Close the low opening on the press side of the cell's frame with a removable guard. The opening is 1,260 wide and 550 high; its middle is the datum, x to the right as seen from the press, y up.

Four welded lugs with M5 threads stand at x ±603, y 0 and y 220. Their faces lie 18 mm behind the frame's face, and welding may put them out by half a millimetre or so. A wire cable tray comes through the lower right corner, from x 400 to 610 and from the opening's floor up to y −95. Its leads need some room above it.

The guard carries no load beyond knocks and its own weight. White, wipeable, 20 a year.

A flat sheet is enough, since nothing hangs on this guard. It is 2 mm DC01, laser cut to 1,254 × 544 mm, which leaves a 3 mm gap all round for the frame's weld scatter and for the powder coat. It weighs just under 10 kg, so one person can lift it off.

The lower right corner is cut away from x 377 and up to y −41. That leaves 23 mm beside the tray and 54 mm above it for the leads.

The four holes are 6.6 mm for M5 button screws. The 0.8 mm of play each way takes up lugs that the welding has moved. They go right through at x ±603, y 0 and y 220, in line with the lugs' threads; without them the sheet can't be screwed to the lugs. The lower edge hangs free, 272 mm below the lower pair of screws, and can be pushed in a little by hand; I accept that on a guard that has only to keep people out.

The part in CadQuery (millimetres):

```python
"""Front panel."""

import cadquery as cq

WIDTH, BASE = 1420, 240
TUBE_W, TUBE_H = 80, 160
OUT_X = WIDTH / 2
IN_X = WIDTH / 2 - TUBE_W
FLOOR_Z = BASE + TUBE_H
BREAST_Z = 1030
PANEL_T = 2
GUARD_GAP = 3
BASKET_NOTCH = (377, 634)

# the bay that the panel closes
BAY_W = 2 * IN_X
BAY_TOP = BREAST_Z - TUBE_H / 2
BAY_H = BAY_TOP - FLOOR_Z
BAY_MIDDLE_Z = (FLOOR_Z + BAY_TOP) / 2
LUGS = (0, 220)
LUG_REACH = 27  # from the opening's side to a lug's thread
WIDE_CLEARANCE = 6.6  # for M5; takes up the scatter of welding
HOLES = [(x, y) for x in (-BAY_W / 2 + LUG_REACH, BAY_W / 2 - LUG_REACH) for y in LUGS]  # in the piece's own coordinates

notch_top = BASKET_NOTCH[1] - BAY_MIDDLE_Z
notch = (
    cq.Workplane("XY")
    .box(OUT_X - BASKET_NOTCH[0], notch_top + FLOOR_Z, PANEL_T, centered=False)
    .edges("|Z")
    .fillet(6)
    .translate((BASKET_NOTCH[0], -FLOOR_Z, 0))
)

panel = (
    cq.Workplane("XY")
    .box(BAY_W - 2 * GUARD_GAP, BAY_H - 2 * GUARD_GAP, PANEL_T, centered=(True, True, False))
    .edges("|Z")
    .fillet(4)
    .cut(notch)
    .faces(">Z")
    .workplane(origin=(0, 0, PANEL_T))
    .pushPoints(HOLES)
    .hole(WIDE_CLEARANCE)
)

result = panel
```
